Behind the shelves of a refrigerator chamber 508 mm wide, a removable wall must form a duct 42 mm deep in front of the liner's back, hide a wet cooling coil, and return the air that fans push in from above, most of it after it has passed the coil. With the ledge under the duct as datum for height, the coil reaches from 121 to 409 mm, a fan housing meets the wall's top at 1,045 mm and laps 22 mm down its front, and brackets 42 mm deep offer screw holes 240 mm left and right of the middle at 43, 538 and 1,033 mm, and one in the middle at 1,033 mm; a sensor lead passes 236 mm to the right at 510 mm, in a grommet for a 12 mm hole. The air is damp at 2 to 10 °C, the front is wiped with detergent or 70% ethanol, and the yearly need is 3,000.

A single 0.8 mm galvanised sheet makes the whole wall, 500 mm wide and 1,040 mm high. The air slots are all alike, so one turret tool punches all 104 of them; the sheet is then folded and powder-coated against damp.

The slots decide where the air goes. Nine rows of eight lie below the coil, and 72 × 176 mm² gives about 12,700 mm² for air that has been cooled. Only four rows lie above it, with 5,600 mm², to stir the air round the upper shelves. More openings there would let too much air skip the coil.

Each slot is 40 × 4.5 mm. The lower rows are 10 mm apart, which leaves 5.5 mm of metal between them.

Both sides are folded back almost 42 mm and end 1 mm from the liner. These flanges close the sides of the duct and stiffen the tall, thin sheet. The bottom edge stays 5 mm above the ledge.

The model, in FreeCAD:

```python
"""Baffle. Heights (z) count from the floor under the refrigerator; the ledge under the duct lies at STEP_Z, 280 mm up."""

import FreeCAD as App
import Part
from FreeCAD import Vector

T = 0.8
BAFFLE_Y = 432
FLOOR = 115
DUCT = 42
BACK = BAFFLE_Y + DUCT
STEP_Z = FLOOR + 165
CLEAR = 4
BAFFLE_HALF = 250
BAFFLE_SCREW_X = 240
VENT_ROWS, VENT_PITCH = [*range(298, 379, 10), *range(703, 1247, 181)], 60
HOOD_Z = 1325
PROBE_WAY = (236, BAFFLE_Y - T, 790)
PROBE_WAY_D = 12
BOTH = (-1, 1)

SEAM_SCREWS = [Vector(s * BAFFLE_SCREW_X, BAFFLE_Y - 2 * T, HOOD_Z - 12) for s in (-1, 0, 1)]
BAFFLE_SCREWS = SEAM_SCREWS + [Vector(s * BAFFLE_SCREW_X, BAFFLE_Y - T, z) for s in BOTH for z in (323, 818)]


def block(half, front, back, span, radius):
    """Upright block with its two front edges rounded."""
    box = Part.makeBox(2 * half, back - front, span[1] - span[0], Vector(-half, front, span[0]))
    edges = [
        e for e in box.Edges
        if abs(e.CenterOfMass.y - front) < 1e-6 and abs(abs(e.CenterOfMass.x) - half) < 1e-6
    ]
    return box.makeFillet(radius, edges)


def fold(half, front, back, span, t=T):
    """Sheet bent with an inside radius of one thickness."""
    outside = block(half, front, back, span, 2 * t)
    inside = block(half - t, front + t, back, span, t)
    return outside.cut(inside)


def holes(places, d, depth=8):
    return [Part.makeCylinder(d / 2, depth, p, Vector(0, 1, 0)) for p in places]


def windows(places, w, h):
    """Slots with round ends, through a sheet."""
    r = h / 2
    a = w / 2 - r
    wire = Part.Wire([
        Part.LineSegment(Vector(-a, -5, -r), Vector(a, -5, -r)).toShape(),
        Part.Arc(Vector(a, -5, -r), Vector(a + r, -5, 0), Vector(a, -5, r)).toShape(),
        Part.LineSegment(Vector(a, -5, r), Vector(-a, -5, r)).toShape(),
        Part.Arc(Vector(-a, -5, r), Vector(-a - r, -5, 0), Vector(-a, -5, -r)).toShape(),
    ])
    slot = Part.Face(wire).extrude(Vector(0, 10, 0))
    return [slot.translated(p) for p in places]


face = BAFFLE_Y - T
part = fold(BAFFLE_HALF, face, BACK - 1, (STEP_Z + 5, HOOD_Z))
part = part.cut(windows([Vector((i - 3.5) * VENT_PITCH, face, z) for i in range(8) for z in VENT_ROWS], 40, 4.5))
part = part.cut(holes(BAFFLE_SCREWS, CLEAR) + holes([Vector(*PROBE_WAY)], PROBE_WAY_D))

result = part
Part.show(result)
```
